Inside the door of a microwave oven, a groove round the sealing land keeps microwaves in. This part covers the groove so that food and fingers stay out.

Positions are from the middle of the land; depths are into the door from the oven's front face.
- Land: 416 × 226, corners of radius 27, at depth 0.05. It must touch the oven first.
- Steel comb over the groove: its face is at depth 2.6. It has 6 mm slits at ±72 and ±168 along the top and bottom runs, 119.5 above and below the middle.
- Behind those slits, the groove's floor has slots 7 × 4; its far side is at depth 21.5.
- Two latch hooks, 3.5 thick, 229 to the right, from 79.2 to 52 below and from 60.8 to 88 above the middle.
- Hinge parts: left of −182, beyond 128.4 up and down.
- Door outline: −233.5 to 240.5 by ±140.
- Microwaves, steam, grease. 200,000 a year.

The cover lies in the microwave field, so it must not absorb it. PP does not, and it bends well enough for snap arms. It is injection moulded.

The frame is 2 mm thick and lies on the comb, so its face is 0.6 mm clear of the oven. The arms' play can let it forward to 0.35 mm, and the land, at 0.05, still closes first. Its opening clears the land's wall by 0.3 mm.

Eight arms, 5 mm wide, pass the comb's 6 mm slits and hook behind the groove's floor with 0.25 mm of play, so no screw shows on the door's inside. Each is 19 mm long and about 1.5 thick. Bending by 0.65 mm strains it 1.5 × 1.5 × 0.65 / 19² = 0.4%, which PP bears easily.

A window under each barb lets the mould form it in a straight pull, without slides. Slots of 6 × 30 pass the hooks, and the two left corners are notched for the hinges.

The part in FreeCAD (millimetres):

```python
"""Door trim."""

from math import radians, tan

import FreeCAD as App
import Part
from FreeCAD import Vector

BOTTOM = 24
TOP = 304
MID = (BOTTOM + TOP) / 2
THIN = 0.6
SHEET = 0.8
DRAFT = 0.6
CAV_X = -44
HINGE_Z = 131
CHOKE, CHOKE_R, CHOKE_W, CHOKE_Z = (208, 113), 27, 13, 20.7  # half sizes of its inner wall
RIM_Z = 3.2
TOOTH = 24
RUN_Y = CHOKE[1] + CHOKE_W / 2
TRIM_SNAPS = [(TOOTH * i, y) for i in (-7, -3, 3, 7) for y in (-RUN_Y, RUN_Y)]
TRIM_Z = RIM_Z - THIN
TRIM_CLIP = (5, TRIM_Z, CHOKE_Z + SHEET + 0.25)  # width, root, catch
TRIM_CLIPS = [
    App.Placement(Vector(x, y, 0), App.Rotation(Vector(0, 0, 1), 0 if y > 0 else 180))
    * App.Placement(Vector(0, 1.95, 0), App.Rotation())
    for x, y in TRIM_SNAPS
]
KEY_X = 185
HOOK_SLOT, HOOK_SLOT_Z = 30, 9  # height, and its middle above a hook
HOOKS = (90, 230)


def block(x, y, length, width, z0, z1, radius=0):
    """A block centred on x, y, with its upright edges rounded."""
    box = Part.makeBox(length, width, z1 - z0, Vector(x - length / 2, y - width / 2, z0))
    if not radius:
        return box
    upright = [e for e in box.Edges if abs(e.Vertexes[0].Z - e.Vertexes[1].Z) > 1e-6]
    return box.makeFillet(radius, upright)


def prism(points, along):
    """A closed outline extruded along a vector."""
    return Part.Face(Part.makePolygon(points + points[:1])).extrude(along)


def snap(width, root, catch, barb=0.7):
    """An arm along z whose barb overhangs toward +y from the height catch."""
    lean = (catch - root) * tan(radians(DRAFT))
    profile = [
        (-1.7, root),
        (-lean, root),
        (0, catch),
        (barb, catch),
        (barb - 0.1, catch + 0.4),
        (-0.5, catch + 2.4),
        (2 * lean - 1.6, catch + 2.4),
    ]
    arm = prism([Vector(-width, y, z) for y, z in profile], Vector(2 * width, 0, 0))
    # drafted flanks
    tip = catch + 3
    half = width / 2
    half_tip = half - (tip - root) * tan(radians(DRAFT))
    flanks = [(-half, root), (half, root), (half_tip, tip), (-half_tip, tip)]
    return arm.common(prism([Vector(x, -5, z) for x, z in flanks], Vector(0, 10, 0)))


def under_barb(width, root, catch):
    """The window and the room under a snap arm's barb."""
    lean = (catch - root + 4) * tan(radians(DRAFT))
    profile = [(-lean, root - 4), (2.4, root - 4), (1.4, catch), (0, catch)]
    half = width / 2 + 0.5
    return prism([Vector(-half, y, z) for y, z in profile], Vector(2 * half, 0, 0))


def placed(shape, place):
    """A copy of a shape at a placement."""
    moved = shape.copy()
    moved.Placement = place
    return moved


opening = block(0, 0, *[2 * half + 0.6 for half in CHOKE], 0, 2 * TRIM_Z, CHOKE_R + 0.3)
# room for the hinges
hinge_room = [block(-226, way * (HINGE_Z + 4), 94, 15, 0, 2 * TRIM_Z) for way in (1, -1)]
hook_slots = [
    block(KEY_X - CAV_X, z - MID + HOOK_SLOT_Z, 6, HOOK_SLOT, 0, 2 * TRIM_Z, 1)
    for z in HOOKS
]

trim = block(5.5, 0, 463, TOP - BOTTOM - 7, TRIM_Z - 2, TRIM_Z, 3)
trim = trim.cut([opening] + hinge_room + hook_slots)

arm = snap(*TRIM_CLIP)
room = under_barb(*TRIM_CLIP)
trim = trim.fuse([placed(arm, place) for place in TRIM_CLIPS])
trim = trim.cut([placed(room, place) for place in TRIM_CLIPS])

result = trim.removeSplitter()
Part.show(result)
```
